- The job is to join one arm of a vehicle's front bumper to the hull's front wall, so that the bumper can be unscrewed.
- Datum: the arm's axis where it meets the wall.
- Arm: steel tube, 20 across and 15 high, 2 mm wall, square to the hull and welded to this part.
- Hull wall: M6 nuts 24 above and 24 below the datum.
- On one of the two sides a sensor lead runs through the hollow arm and into the hull by a grommet on the axis. The grommet's lip is 14 across and stands 2 mm proud of the wall.
- Load: a blow of 1.9 kN on the bumper's end, 300 from the vehicle's middle. With arms 88 either side of the middle, the near arm pushes with 4.2 kN and the far one pulls with 2.3 kN.
- Spray, mud and stones.
- 200 a year.

Pull is the case that sizes this flange, because a push goes straight into the wall. Each screw takes 1.15 kN at 16.5 mm from the arm's edge, which makes 19 N m in the plate. At 40 wide and 4.76 thick the stress is 126 MPa, well inside mild steel's 235. A 3.04 plate would see 308 MPa and bend.

The foot is a plain laser-cut plate, 40 x 68 with 5 mm corners, in the same weldable steel as the arm. It is welded to the arm and powder-coated with it. Two 6.6 mm holes, 48 apart, take the M6 screws and stay clear of the weld.

The middle hole is 14.5 across. It passes over the grommet's 14 mm lip, so the foot lies flat on the wall. It also stays just inside the arm's 15 mm height, so the weld round the outside runs on whole metal.

The part in build123d (millimetres):

```python
"""Bumper foot."""

from build123d import *

THICK = 4.76
CLEAR = {3: 3.4, 4: 4.5, 5: 5.5, 6: 6.6, 8: 8.5, 12: 12.5}  # clearance hole of each screw
BUMPER_FOOT = (40, 68)
BUMPER_PITCH = 48
COAX_HOLE = 10

with BuildPart() as foot:
    with BuildSketch():
        RectangleRounded(*BUMPER_FOOT, 5)
        with GridLocations(0, BUMPER_PITCH, 1, 2):
            Circle(CLEAR[6] / 2, mode=Mode.SUBTRACT)
        Circle(COAX_HOLE / 2 + 2.25, mode=Mode.SUBTRACT)  # clears the lip of the sensor lead's grommet
    extrude(amount=THICK)

result = foot.part
```
